- Sets the grip of a locking clamp by moving the seat of its toggle link; turned by gloved fingers with the clamp open.
- Measured from the outer face of the handle's neck, which is tapped M10 × 1.5 for 12 mm: the centre of the screw's ball tip must travel from 58 mm to 29.5 mm inside, with the full 12 mm engaged throughout.
- The tip bears in a steel cup of 2.5 mm radius, whose mouth is cut back for 24° of swing. The link swings up to 23° on it and must not foul the screw.
- Thrust 7.3 kN along the axis; the side load is taken elsewhere.
- A 5 mm lock nut runs on the screw outside the neck and must still work at the innermost setting.
- Assembled from outside, through the neck. Spatter and dust; 20,000 a year.

At 20,000 a year a cold-headed blank with a rolled thread beats turning. Only the tip is turned, before hardening: the dog has 29% of the wire's section, too deep a reduction to extrude as the blank is headed. The steel is 42CrMo4, hardened to 34 HRC and blackened.

The tip is a ball of 2.44 mm radius on a slim dog, which leaves the link room to swing. The dog is the thinnest section: 7300 / 18.7 = 390 MPa in compression, well inside what the steel bears.

There are 67 mm from the ball's centre to the underside of the head. The thread runs from 6.5 to 63.5 mm. With the tip 58 mm in, the nut ends at 63 mm, still on full thread, and 4 mm remain under the head.

The head is 17 mm across and 6.5 mm high, with a straight knurl for gloved fingers. It takes about 22 mm of the 9 mm wire, 2.4 times the wire's diameter; two blows gather up to about 4.5 times, so it heads in two.

The model, in CadQuery:

```python
"""Adjusting screw. Along z from the centre of the ball tip."""

import math

import cadquery as cq

AXIS_X = 18  # the screw's axis
T = (AXIS_X, -80)  # the centre of the screw's ball tip, in the clamp's own axes
SEAT_R = 2.5
BALL_R = SEAT_R - 0.06
THREAD_D, PITCH = 10, 1.5
BLANK_D = THREAD_D - 0.65 * PITCH
KNOB_Y, KNOB_D, KNOB_L, KNOB_EDGE, KNURL_TEETH, KNURL_DEPTH = -147, 17, 6.5, 0.8, 40, 0.4
DOG_L, THREAD_START, RUN_OUT = 3.5, 6.5, 3.5
UNDER_KNOB = T[1] - KNOB_Y

thread_end = UNDER_KNOB - RUN_OUT
screw = (
    cq.Workplane("XZ")
    .moveTo(0, -BALL_R)
    .threePointArc((BALL_R * math.sqrt(0.5), -BALL_R * math.sqrt(0.5)), (BALL_R, 0))
    .lineTo(BALL_R, DOG_L)
    .lineTo(BLANK_D / 2, THREAD_START)
    .lineTo(THREAD_D / 2, THREAD_START)
    .lineTo(THREAD_D / 2, thread_end)
    .lineTo(BLANK_D / 2, thread_end)
    .lineTo(BLANK_D / 2, UNDER_KNOB)
    .lineTo(KNOB_D / 2 - KNOB_EDGE, UNDER_KNOB)
    .lineTo(KNOB_D / 2, UNDER_KNOB + KNOB_EDGE)
    .lineTo(KNOB_D / 2, UNDER_KNOB + KNOB_L - KNOB_EDGE)
    .lineTo(KNOB_D / 2 - KNOB_EDGE, UNDER_KNOB + KNOB_L)
    .lineTo(0, UNDER_KNOB + KNOB_L)
    .close()
    .revolve(360, (0, 0, 0), (0, 1, 0))
)

# straight knurl
knurl = (
    cq.Workplane("XY", origin=(0, 0, UNDER_KNOB))
    .polarArray(KNOB_D / 2, 0, 360, KNURL_TEETH)
    .polygon(4, 2 * KNURL_DEPTH)
    .extrude(KNOB_L)
)

result = screw.cut(knurl)
```
